Under the main power board of a rack unit, soldered mains joints face an earthed steel floor 6.8 mm away. A loose wire strand or a long pin must not bridge that gap. Design the barrier that lies between them.

The board is 252 × 126. From its centre, eight round standoffs of 4.2 diameter, plus about 0.08 of powder coat all round, rise from the floor at (±90, 58), (±90, -58), (28, 58), (-28, -58) and (±27, 0). Earth terminals begin 68 behind the centre, and a steel foot begins 131 to its right. Air inside can reach 70 °C, and the part must not feed a fire. It has to stay put without extra fixings while the board is lowered over it. One per unit, 3,000 units a year.

A flat sheet on the floor is enough, because the standoffs already set the board's height. I use flame-retardant polycarbonate film, 0.5 thick. It stands 70 °C easily and leaves 6.3 mm of air under the board.

The sheet is 254 × 128, so it reaches 1 mm past the board on every side and still stops 4 short of the earth terminals and 4 short of the steel foot. Its eight holes are 5.4, which leaves 0.52 round each coated standoff. A steel-rule die can place a hole up to about 0.4 out, so the sheet still drops on, and little bare floor shows. Holes of 4.6 would show less, but they leave only 0.12 round the powder coat, so some sheets would foul by nearly 0.3 and not drop on. The webs between the outer holes and the edge are 3.3, wide enough for a steel-rule die to cut cleanly.

Adhesive on the back holds it flat during assembly. The corners have a 2 mm radius.

The model, in CadQuery:

```python
"""Insulator."""

import cadquery as cq

STANDOFF_D = 4.2
TRANSFER = (252, 126)
INSULATOR_T = 0.5
TRANSFER_SCREWS = [(s * x, s * y) for s in (-1, 1) for x, y in ((90, 58), (90, -58), (28, 58), (27, 0))]
size = (TRANSFER[0] + 2, TRANSFER[1] + 2)
t = INSULATOR_T
holes = TRANSFER_SCREWS
d = STANDOFF_D + 1.2  # room for the powder coat and for a die that places a hole 0.4 out
corner = 2

flat = (
    cq.Workplane("XY")
    .box(*size, t, centered=(True, True, False))
    .edges("|Z")
    .fillet(corner)
    .faces(">Z")
    .workplane(origin=(0, 0, t))
    .pushPoints(holes)
    .hole(d)
)

result = flat
```
